Ballast and customers' tools hang under an underwater vehicle from one flat member on its centre line. Its top face lies against two neighbours in one plane: a saddle from x 211 to 288 mm, 40 mm wide, with M4 screws at x 222 and 277, and a cross bar from x 138 to 200, clamped by one M6 bolt at x 190. Ballast plates hang below by M4 screws at x 114 and 131, which reach 5 mm past the ballast. A 1 kg tool hangs by two M5 screws at x 238 and 262, and pulls with up to 32 N in a snatch. Neither may need loose nuts. Weights beside it begin 26 mm from the centre line. Weight this low is welcome. Sea water; five a year.

Everything meets this part on a flat face, so it is a flat plate cut by laser, with its threads tapped afterwards. Stainless 316 suits sea water, and its weight helps: 182 × 36 × 5 mm comes to 0.26 kg, low in the vehicle.

The threads settle the thickness. In 5 mm, an M5 screw gets six turns and an M4 seven, so tool and ballast go on without nuts. The 32 N on the tool is small for two such threads.

The plate runs from x 106, just behind the ballast screws, to x 288 at the saddle's front. Its 36 mm width stays inside the saddle and leaves 8 mm to the weights on each side. The saddle and cross-bar holes are plain clearance holes of 4.5 and 6.6 mm. The corners have a 4 mm radius.

The part in build123d (millimetres):

```python
"""Keel."""

from build123d import *

STARBOARD, PORT = SIDES = -1, 1
CLEAR = {3: 3.4, 4: 4.5, 5: 5.5, 6: 6.6}
KEEL_X = (106, 288)
KEEL_W = 36
PLATE_T = 5
SADDLE_SCREWS_X = (222, 277)
BALLAST_SCREWS_X = (114, 131)
KNOB_X = 190
TOOL_X, TOOL_PITCH = 250, 24  # two M5 threads in the keel take a tool
TOOL_HOLES = [(TOOL_X + s * TOOL_PITCH / 2, 0) for s in SIDES]
KEEL_THREADS = [(x, 0, 4) for x in BALLAST_SCREWS_X] + [(*p, 5) for p in TOOL_HOLES]
tapped = True
x = KEEL_X
width = KEEL_W
thickness = PLATE_T
corner = 4
holes = KEEL_THREADS * tapped + [(KNOB_X, 0, CLEAR[6])] + [(x, 0, CLEAR[4]) for x in SADDLE_SCREWS_X]

with BuildPart() as part:
    with BuildSketch():
        with Locations((sum(x) / 2, 0)):
            RectangleRounded(x[1] - x[0], width, corner)
        for hole_x, hole_y, d in holes:
            with Locations((hole_x, hole_y)):
                Circle(d / 2, mode=Mode.SUBTRACT)
    extrude(amount=thickness)

result = part.part
```
